Carry a toy robot's rocking head on its body. Datum is the crankshaft on the centre line, y backward, z up, in mm.

The head's end plates, y = -20 to -17 and 19 to 22, have 4.6 holes at z = 81.5, on which it rocks 13.4 degrees each way. The post enters through an opening 8.2 wide, y = -10.3 to 15.3, in the head's underside (z = 72 to 79).

Below, the lid lies at z = 56.5 to 59.5, with slots 3 wide at y = -7.95 to 1.95 and 5.5 to 15. The back wall, y = 12 to 15, has a 3 wide slot open down to z = 45.2. The motor fills y = ±10 up to z = 51, and y = ±5 up to 53. The 2 mm shoulder shaft crosses at y = 0, z = 55.

Children lift the robot by its head: 2.1 N. A blocked drive pushes the head up with 13 N at y = 30.5. The kit's screws are 2.2 with 4.2 heads. 20,000 a year.

All the supports lie in one upright plane, so a single laser-cut piece of 3 mm plywood can be both post and axle. Edge on, it also leaves the head room to rock.

The top carries a square 3 x 3 mm trunnion at each end. Its diagonal is 4.2 mm, so it turns in the 4.6 mm holes. The blocked drive loads the rear one with 13 x 49/39 = 16 N. Where the 3.5 mm high arm leaves the post, that gives 16.3 x 5.5 / 6.1 = 15 MPa.

Two tabs enter the lid. The front one is 10 mm long in a 9.9 mm slot, and a 1 mm slit lets it yield as it goes in. The rear one runs on as a tail to z = 45.5, 0.5 mm behind the motor, and the back wall's slot steadies it.

Against lifting, a screw goes crosswise through a 1.6 mm pilot at y = 9, z = 54.4, drilled because the laser cuts no hole under 2.1 mm. Its head then touches the lid's underside.

The model, in build123d:

```python
"""Neck post, lying flat: its x is the robot's y, its y the robot's z, and the robot's centre line is at half its thickness, z = 1.5."""

from build123d import *

PLY = 3  # the sheet is bought sanded to 2.9 to 3.0; slots are this wide, and grip a tab by its cut ends only
LEAD_IN = 0.5  # chamfer on the corners of each tab
PLAY = 0.3  # running play in cut holes and slots
SCREW_HEAD = 4.2
PILOT = 1.6
TORSO_TOP = 59.5
LID_Z = TORSO_TOP - PLY
WRAP_D, HEAD_Y = 36, 1
POST_Y, POST_SLIT, POST_SLIT_UP = (-10, 15), (-1, 1), 5  # the slit's place and width
POST_TABS = [(-8, 2), (5.5, POST_Y[1])]
POST_HEEL_Z, TAIL_Y, TAIL_Z = 51.5, 10.5, 45.5  # the rear tab runs on behind the motor, down a slot in the back wall
POST_LOCK = (9, LID_Z - SCREW_HEAD / 2)  # this screw's head catches under the lid
PIVOT_Z = 81.5
POST_TOP = 83.5


def patch(xs, ys, mode=Mode.ADD, r=0):
    """A rectangle between two x and two y, in the open sketch."""
    with Locations((sum(xs) / 2, sum(ys) / 2)):
        w, h = abs(xs[1] - xs[0]), abs(ys[1] - ys[0])
        RectangleRounded(w, h, r, mode=mode) if r else Rectangle(w, h, mode=mode)


def tab(xs, ys):
    """A rectangle with a lead-in on each corner; corners that lie inside the piece vanish in it."""
    (x0, x1), (y0, y1), c = sorted(xs), sorted(ys), LEAD_IN
    Polygon((x0 + c, y0), (x1 - c, y0), (x1, y0 + c), (x1, y1 - c), (x1 - c, y1), (x0 + c, y1), (x0, y1 - c), (x0, y0 + c), align=None)


def about(middle, width):
    return (middle - width / 2, middle + width / 2)


inner, outer = about(HEAD_Y, WRAP_D - PLAY), about(HEAD_Y, WRAP_D + 2 * PLY - PLAY)
with BuildPart() as part:
    with BuildSketch():
        patch(POST_Y, (TORSO_TOP, POST_TOP))
        tab(POST_TABS[0], (LID_Z, POST_TOP))
        tab(POST_TABS[1], (POST_HEEL_Z, POST_TOP))
        tab((TAIL_Y, POST_Y[1]), (TAIL_Z, POST_TOP))
        patch(inner, (PIVOT_Z - PLY / 2, POST_TOP))
        tab(outer, about(PIVOT_Z, PLY))  # square trunnions that rock in round holes
        patch(about(*POST_SLIT), (LID_Z, TORSO_TOP + POST_SLIT_UP), Mode.SUBTRACT)
        with Locations(POST_LOCK):
            Circle(PILOT / 2, mode=Mode.SUBTRACT)
    extrude(amount=PLY)

result = part.part
```
